A robot's encoders keep their position from two lithium cells behind its rear plate. This part closes the opening and carries the cells, so that they can be changed from outside.

Positions are from the opening's centre, across and up.
- Opening: 62 x 36 mm, in a 3 mm plate.
- The plate has two M3 threads, at (0, ±22.5).
- Two cell holders, each 57.5 x 16.5 mm with a 2 mm floor, lie side by side 17 mm apart. Each has two M3 clearance holes 30 mm apart. They must pass through the opening on this part.
- Holders and cells weigh about 50 g together.
- Room: a socket's flange begins 30.7 mm below the centre. The plate ends 46 mm to each side and 43 mm above.
- Dry indoor air; visible from behind.
- 600 a year.

The part is a lid and a carrier at once, so I make it one flat plate with the holders screwed to its inner face. Laser-cut DC01 sheet, 3 mm thick, gives an M3 thread six turns, enough for 50 g without nuts. An M3 x 5 screw passes the holder's 2 mm floor and ends flush with the outside.

The plate is 70 x 54 mm with 4 mm corners. It laps the opening by 4 mm at the sides and by 9 mm above and below, where the two fixing screws pass through 3.4 mm holes. Its lower edge is 27 mm from the centre, which clears the socket. The four holder threads are at (±15, ±8.5). Powder coating protects the steel and gives the visible face its finish; the threads are masked.

CAD program (CadQuery, mm):

```python
"""Battery cover. The opening's centre is at x = 0, y = 123, with y upward; the inner face is on z = 0."""

import cadquery as cq

CLEAR = {3: 3.4, 4: 4.5, 5: 5.5, 6: 6.6, 8: 9}
PANEL_T = 3
CELL_Z = 123
CELL_COVER = (70, 54)
CELL_SCREW_PITCH = 45
CELL_PITCH = 17
HOLDER_SCREW_PITCH = 30

plane = cq.Workplane("XY", origin=(0, CELL_Z, 0))

cover = plane.rect(*CELL_COVER).extrude(PANEL_T).edges("|Z").fillet(4)
screws = plane.rarray(1, CELL_SCREW_PITCH, 1, 2).circle(CLEAR[3] / 2).extrude(PANEL_T)
pins = plane.rarray(HOLDER_SCREW_PITCH, CELL_PITCH, 2, 2).circle(3 / 2).extrude(PANEL_T)

result = cover.cut(screws).cut(pins)
```
